At the nose of a robot's sliding arm, one part ties the rods together and carries the hand; 100 a year. Positions are (x, y) in mm from the drive screw's axis, y up. Behind are two 16 mm rods at (0, ±46), tapped M6 in their ends, and the screw's 6000 bearing (10 x 26 x 8 mm), which must be free to move lengthwise. In front sits a wrist unit, 50 x 92 mm, with M6 screws at (0, ±30), and above it a bracket with M4 screws at (±9, 62). An M8 x 1 switch goes through at (-15, -61). A junction box hangs on the edge at positive x, with M4 screws at y = -26 and -10. The hand carries 1 kg, 198 mm ahead. Fully back, the lower rod's buffer stops the arm against 700 N.

Rods and bearing must line up with their partners at the arm's tail, so both rod sockets and the bearing seat are bored in one set-up. I mill the plate from 6061-T6 flat bar, 50 x 140 x 12 mm.

The sockets are 6 mm deep and fix the rods' spacing. An M6 screw from the front pulls each rod home. The wrist unit overlaps these screws, so their heads are countersunk flush. If one screw takes the whole 700 N, its stress is 700 / 20.1 = 35 MPa.

The bearing seat is 8.8 mm deep for a bearing 8 mm wide, which leaves the bearing 0.8 mm to move. The 22.5 mm hole in front of it leaves room for the screw's end, which stands 3.5 mm past the bearing. So the screw can grow by 12 - 8 - 3.5 = 0.5 mm before it rubs on the wrist unit. Over the 367 mm between the arm's two plates, a steel screw 40 K warmer than the rods outgrows them by 367 x 0.0000115 x 40 = 0.17 mm, so 0.5 mm is enough.

Wrist, bracket and switch screw into threads through the plate. Only the switch has a nut behind it, which locks its gap. The junction box uses two blind M4 threads in the edge.

The model, in CadQuery:

```python
"""Front plate."""

import math
import cadquery as cq

PITCH = {3: 0.5, 4: 0.7, 5: 0.8, 6: 1, 8: 1.25}
CLEARANCE = {3: 3.4, 4: 4.5, 5: 5.5, 6: 6.6, 8: 9}
TAP_DRILL = {3: 2.5, 4: 3.3, 5: 4.2, 6: 5, 8: 6.8}
SINK = 2.24  # ISO 10642 head, in diameters
LEAD_IN = 0.5
ROD_D = 16
ROD_AT = 46
ROD_SEAT = ROD_D + 0.02
ROD_SOCKET = 6
PLATE_W = 50
PLATE_L = 140
FRONT_PLATE_T = 12
PLATE_CORNER = 3
FLOATING_BEARING = (10, 26, 8)
FLOATING_SEAT = 8.8
FLOATING_LIP = 22.5
SENSOR_AT = (15, -15)
SENSOR_D = 8
ROTARY_HOLES = [(0, -30), (0, 30)]
JUNCTION_HOLES = [(-8, 11.5), (8, 11.5)]
NOSE_JUNCTION_Y = -18
MAST_HOLES, NOSE_SENSOR_AT = [(-9, 62), (9, 62)], (-SENSOR_AT[0], SENSOR_AT[1] - ROD_AT)


def tapped_hole(m, depth):
    """A blind thread, drilled three pitches deeper."""
    r, floor = TAP_DRILL[m] / 2, depth + 3 * PITCH[m]
    tip = floor + r * math.tan(math.radians(20))
    return (
        cq.Workplane("XZ")
        .polyline([(0, 0), (m / 2, 0), (m / 2, -depth), (r, -depth), (r, -floor), (0, -tip)])
        .close()
        .revolve(360, (0, 0), (0, 1))
    )


ROD_PLACES = [(0, -ROD_AT), (0, ROD_AT)]

plate = (
    cq.Workplane("XY")
    .rect(PLATE_W, PLATE_L)
    .extrude(-FRONT_PLATE_T)
    .edges("|Z")
    .fillet(PLATE_CORNER)
)

# bored seats with a lead-in
plate = (
    plate.faces("<Z")
    .workplane(origin=(0, 0, 0))
    .hole(FLOATING_BEARING[1], FLOATING_SEAT)
    .pushPoints(ROD_PLACES)
    .hole(ROD_SEAT, ROD_SOCKET)
)
plate = (
    plate.faces("<Z")
    .edges("%CIRCLE")
    .filter(lambda e: e.radius() > PLATE_CORNER + 1)
    .chamfer(LEAD_IN)
)

plate = (
    plate.faces(">Z")
    .workplane(origin=(0, 0, 0))
    .hole(FLOATING_LIP)
    .pushPoints(ROD_PLACES)
    .cskHole(CLEARANCE[6], SINK * 6, 90)
    .pushPoints(ROTARY_HOLES)
    .hole(6)
    .pushPoints(MAST_HOLES)
    .hole(4)
    .pushPoints([NOSE_SENSOR_AT])
    .hole(SENSOR_D)
)

junction_hole = tapped_hole(4, 8).rotate((0, 0, 0), (0, 1, 0), 90)
for y, _ in JUNCTION_HOLES:
    plate = plate.cut(junction_hole.translate((PLATE_W / 2, NOSE_JUNCTION_Y + y, -FRONT_PLATE_T / 2)))

result = plate
```
